- Coolant runs back over a saw's deck and falls into a chip well. This part makes it drop into the tray below instead of creeping along the deck's underside.
- Datum: the well's inner corner, on the underside of the 10 mm steel deck.
- The well's two edges run from there at right angles, 345 mm to the left wall and 183 mm to the front wall. The corner has a radius of 6 mm.
- Tray: its rim lies 45 mm below the deck's underside and reaches 9 mm under both edges. Its walls are 1.5 mm thick.
- When lifted out, the tray passes 4 mm from the well's edges. Nothing may stand into the well.
- Flow: up to 12 l/min, with fine chips.
- Number needed: 400 a year.

Coolant clings to a flat underside, and here it need creep only 9 mm to miss the tray. A vertical lip under the edge breaks that path.

I make it as one strip of 3 mm S235, laser cut and bent once, so that the corner has no joint to leak. It is welded under the deck and painted with it. The bend's inside radius is 6 mm, the same as the well's corner.

The strip's face is flush with the well's edge. The tray therefore keeps its full 4 mm when it is lifted past. The strip's back is 6 mm inside the tray's outer edge, which leaves 4.5 mm to the inside of the tray's wall.

It hangs 20 mm down. Its lower edge is then 25 mm above the rim, so the tray slides freely underneath.

The model, in FreeCAD:

```python
"""Drip strip.

Origin: on the deck's underside; the well's inner corner is at x = -200, y = 312.
x points away from the left wall, y towards the front wall, z up.
"""

import math

import FreeCAD as App
import Part
from FreeCAD import Vector

BASE_W, BASE_D, WALL = 1100, 500, 5
SIDE_X = BASE_W / 2
INNER_X, INNER_Y = SIDE_X - WALL, BASE_D - WALL
WELL_Y, WELL_X, WELL_R = 312, -200, 6
DRIP_T = 3
DRIP_H = 20

t = DRIP_T

# the bend's inside and outside share one centre
cx, cy = WELL_X - WELL_R, WELL_Y + WELL_R


def bend(radius, angle):
    """A point on a bend of the strip, at an angle in degrees."""
    a = math.radians(angle)
    return Vector(cx + radius * math.cos(a), cy + radius * math.sin(a), -DRIP_H)


outer_start, outer_mid, outer_end = [bend(WELL_R + t, a) for a in (-90, -45, 0)]
inner_start, inner_mid, inner_end = [bend(WELL_R, a) for a in (0, -45, -90)]
outer_left = Vector(-INNER_X, WELL_Y - t, -DRIP_H)
outer_top = Vector(WELL_X + t, INNER_Y, -DRIP_H)
inner_top = Vector(WELL_X, INNER_Y, -DRIP_H)
inner_left = Vector(-INNER_X, WELL_Y, -DRIP_H)

profile = Part.Wire([
    Part.LineSegment(outer_left, outer_start).toShape(),
    Part.Arc(outer_start, outer_mid, outer_end).toShape(),
    Part.LineSegment(outer_end, outer_top).toShape(),
    Part.LineSegment(outer_top, inner_top).toShape(),
    Part.LineSegment(inner_top, inner_start).toShape(),
    Part.Arc(inner_start, inner_mid, inner_end).toShape(),
    Part.LineSegment(inner_end, inner_left).toShape(),
    Part.LineSegment(inner_left, outer_left).toShape(),
])

result = Part.Face(profile).extrude(Vector(0, 0, DRIP_H))
Part.show(result)
```
